A 10 g flight camera on a quadcopter must be shielded from frame vibration, yet hold any tilt from 0 to 35 degrees that the pilot sets by hand. This piece carries its right side. Take the tilt pivot as datum, with sizes as (back, up) in mm. The camera's side face is 10 mm from the craft's middle, and the supporting wall runs from 12 to 16 mm. The wall has a window with corners at (-5.5, -4.3), (-3, 12.2), (11.5, 12.2), (11.5, 2.7) and (3, -4.3), each of 2.5 mm radius. Two M2 screws with 3.8 mm heads, 2 mm high, clamp 3 mm sleeves 3.5 mm long to the camera. One is at the pivot, the other 9 mm away, at 70 degrees above the backward line when level. A wider lens barrel, which reaches 11.5 mm from the craft's middle, begins 5.6 mm ahead of the pivot and tilts upward. Yearly need: 2,000.

Damping and holding by friction both ask for a soft rubber. Silicone keeps its softness in cold and heat, and pressing forms this small block in one shot.

A plug 3.5 mm deep fills the wall's window. A lip 1.2 mm wider lies between wall and camera, so the damper cannot push out through the window. The lip is cut back 5.2 mm ahead of the pivot at both ends of the tilt, which clears the swinging barrel.

A 3.1 mm hole takes the pivot sleeve. A slot of the same width follows a 9 mm radius for 35 degrees, and its ends stop the tilt. Between camera and screw heads the silicone is 3.7 mm thick, but the sleeves are 3.5 mm long. The 0.2 mm squeeze makes the holding friction. Outside that floor the openings widen to 4.4 mm, so the heads sink level with the damper's face and stay inside the wall.

The part in CadQuery (millimetres):

```python
"""Right damper, drawn in its place on the craft: x runs left from the craft's middle, y back and z up.
The brief's datum, the tilt pivot, is at y = -62.5, z = 26.8."""

from math import cos, radians, sin
import cadquery as cq

CHEEK_IN = 12
DAMPER = [(-68, 22.5), (-65.5, 39), (-51, 39), (-51, 29.5), (-59.5, 22.5)]
DAMPER_R = 2.5
DAMPER_LIP, DAMPER_FACE, DAMPER_FLOOR, DAMPER_SQUEEZE, BARREL_ROOM = 1.2, 15.5, 13.5, 0.2, 5.2
CAMERA_W = 20
CAMERA_SLEEVE_D = 3  # the screws clamp the sleeves, which turn and slide in the dampers
PIVOT, GUIDE_R, GUIDE_ANGLE, TILT = (-62.5, 26.8), 9, 70, 35


def polar(radius, angle):
    return radius * cos(radians(angle)), radius * sin(radians(angle))


def tilt_slots(width, x):
    """The pivot hole and the guide slot, cut outwards from x."""
    start, end = GUIDE_ANGLE, GUIDE_ANGLE - TILT
    middle = (start + end) / 2
    outer, inner = GUIDE_R + width / 2, GUIDE_R - width / 2
    return (
        cq.Workplane("YZ", origin=(x, *PIVOT))
        .moveTo(*polar(outer, start))
        .threePointArc(polar(outer, middle), polar(outer, end))
        .tangentArcPoint(polar(inner, end), relative=False)
        .threePointArc(polar(inner, middle), polar(inner, start))
        .tangentArcPoint(polar(outer, start), relative=False)
        .close()
        .moveTo(0, 0)
        .circle(width / 2)
        .extrude(-DAMPER_FACE)
    )


inner = CAMERA_W / 2 - DAMPER_SQUEEZE

cheek = (
    cq.Workplane("YZ", origin=(-CHEEK_IN, 0, 0))
    .polyline(DAMPER)
    .close()
    .extrude(CHEEK_IN - DAMPER_FACE)
    .edges("|X")
    .fillet(DAMPER_R)
)

lip = (
    cq.Workplane("YZ", origin=(-CHEEK_IN, 0, 0))
    .polyline(DAMPER)
    .close()
    .offset2D(DAMPER_LIP, "intersection")
    .extrude(CHEEK_IN - inner)
    .edges("|X")
    .fillet(DAMPER_R + DAMPER_LIP)
)
for tilt in (0, TILT):  # the lens barrel swings here
    lip = lip.cut(
        cq.Workplane("YZ", origin=(-CHEEK_IN, *PIVOT))
        .transformed(rotate=(0, 0, 180 - tilt))
        .center(BARREL_ROOM + 10, 0)
        .rect(20, 40)
        .extrude(CHEEK_IN - inner)
    )

result = (
    cheek.union(lip)
    .cut(tilt_slots(CAMERA_SLEEVE_D + 0.1, -inner))
    .cut(tilt_slots(4.4, -DAMPER_FLOOR))
)
```
